A terminal box stands on the flat top of a motor housing, and the joint between them must keep out a water jet (IP65). Measured from the middle of the box's underside, a raised plinth of 75 x 50 mm with R4 corners is surrounded by a ledge that reaches out to about 41.8 mm lengthwise; the housing's top is flat for 28 mm to either side. Metal feet hold ledge and housing 1.5 mm apart, the four screws pass inside the plinth's outline, and the seal has to stay put on the box while that is lifted on and off.

The feet fix the gap at 1.5 mm, so a 2 mm sheet is squeezed by a quarter. That is enough to seal soft NBR, and the screws can't crush it further.

The gasket is a plain frame round the plinth, with 0.2 mm of play, so the plinth centres it and keeps it from being pushed inward. Glue on the ledge's side holds it to the box when that is lifted off. It measures 82 x 57 mm outside. The band is 3.3 mm wide, and along the sides about 3 mm of it lies on the housing's flat. A wider band would only hang over the edge.

All screws pass inside the frame, so it needs no holes and their heads need no seals of their own. As a flat shape it is cut from sheet on a steel-rule die, which costs far less than a mould.

CAD program (FreeCAD, mm):

```python
"""Box gasket. A narrow frame round the plinth of the box."""

import FreeCAD as App
import Part
from FreeCAD import Vector

GASKET_BAND, GASKET_INSET = 3.3, 0.2
BOX_GASKET_T = 2
BOX_PLINTH = (75, 50)
BOX_PLINTH_R = 4


def rounded_plate(margin):
    length, width = BOX_PLINTH[0] + 2 * margin, BOX_PLINTH[1] + 2 * margin
    plate = Part.makeBox(length, width, BOX_GASKET_T, Vector(-length / 2, -width / 2, 0))
    corners = [e for e in plate.Edges if e.BoundBox.ZLength > BOX_GASKET_T / 2]
    return plate.makeFillet(BOX_PLINTH_R + margin, corners)


gasket = rounded_plate(GASKET_INSET + GASKET_BAND).cut(rounded_plate(GASKET_INSET))

result = gasket
Part.show(result)
```
